- Closes the top of a machine bed against dust and scale, where a swinging support arm comes up between two beams.
- Datum: the arm's pivot (x = 0, toward the wheel positive) and the bed's middle (y = 0).
- Beams: inner faces at y ±195, tops level and flat from y ±215, where their rounded edges end, M6 threads at x -405 and 855, y ±224. Rail pads rise from y ±240.
- Neighbouring decks end at x -447.5 and begin at x 897.5.
- Arm: 80 mm wide. When it is down, its tail rises through the deck at about x -40.
- Wheel and fork: pass the deck between x 533 and 824. A plunger's knob reaches 171 mm from the middle.
- In one of the three bays, a block for a spirit level is screwed on at x -73 and -3, y 224.
- The deck carries only itself and that block.
- 360 a year.

This is a lid with a keyhole, so a flat laser-cut sheet is enough: 3 mm DC01, 1,340 x 476 mm, without a fold. It rests on both beams and stops 2 mm short of the rail pads.

The opening follows what moves through it:

- **Slot, 130 mm wide, x -70 to 490:** it gives the arm 25 mm on each side. It starts behind the pivot because the tail tips up through the deck when the arm is down.
- **Well, 380 mm wide, x 490 to 840:** it clears the plunger's knob by 19 mm and the wheel's front by 16 mm. It also ends 5 mm inside the beams, and the sheet's sides lie on their flat tops over a width of 23 mm.

The corners have an 8 mm radius. Four 6.6 mm holes take the deck's screws. Two more serve the level's block; all three decks have them, which keeps it to one part.

The part in FreeCAD (millimetres):

```python
"""Support deck. x = 0 on its rear edge, 445 mm behind the arm's pivot; z = 0 on the beams."""

import math
import FreeCAD as App
import Part
from FreeCAD import Vector

CLEAR = {3: 3.4, 4: 4.5, 5: 5.5, 6: 6.6, 8: 9, 10: 11, 12: 13.5, 16: 17.5}  # ISO 273 medium
BED_X = (-85, 8240)
DECK_T, DECK_W, DECK_L, DECK_SCREW_Y, DECK_SCREW_END = 3, 476, 1340, 224, 40
LEVEL_PAD_X = (2660, 6670)
WHEEL_X, WHEEL_PITCH = 2020, 2685
ARM_L = 700
ARM_ANGLE = 13
PIVOT_X = [round(WHEEL_X + k * WHEEL_PITCH - ARM_L * math.cos(math.radians(ARM_ANGLE))) for k in range(3)]
DECK_LEAD, DECK_SLOT, DECK_WELL = 445, (-70, 490, 130), (490, 840, 380)  # openings from the pivot: from, to, wide
END_DECK_L = PIVOT_X[0] - DECK_LEAD - BED_X[0] - 3
DECKS = [(BED_X[0], END_DECK_L), *((PIVOT_X[0] - DECK_LEAD + k * WHEEL_PITCH / 2, DECK_L) for k in range(5))]


def both(size):
    """The two ends of a size that lies about zero."""
    return (-size / 2, size / 2)


def deck_holes(length):
    return (DECK_SCREW_END, length - DECK_SCREW_END)


LEVEL_HOLES_X = both(70)

sheet = Part.makeBox(DECK_L, DECK_W, DECK_T, Vector(0, -DECK_W / 2, 0))

half = [(DECK_LEAD + x, wide / 2) for *ends, wide in (DECK_SLOT, DECK_WELL) for x in ends]
points = [Vector(x, y, 0) for x, y in half + [(x, -y) for x, y in half[::-1]]]
opening = Part.Face(Part.makePolygon(points + points[:1])).extrude(Vector(0, 0, DECK_T))
corners = [e for e in opening.Edges if e.BoundBox.ZLength > DECK_T / 2]
opening = opening.makeFillet(8, corners)

places = [(x, y) for x in deck_holes(DECK_L) for y in both(2 * DECK_SCREW_Y)]
places += [(LEVEL_PAD_X[1] - DECKS[5][0] + x, DECK_SCREW_Y) for x in LEVEL_HOLES_X]
holes = [Part.makeCylinder(CLEAR[6] / 2, DECK_T, Vector(x, y, 0)) for x, y in places]

result = sheet.cut([opening] + holes)
Part.show(result)
```
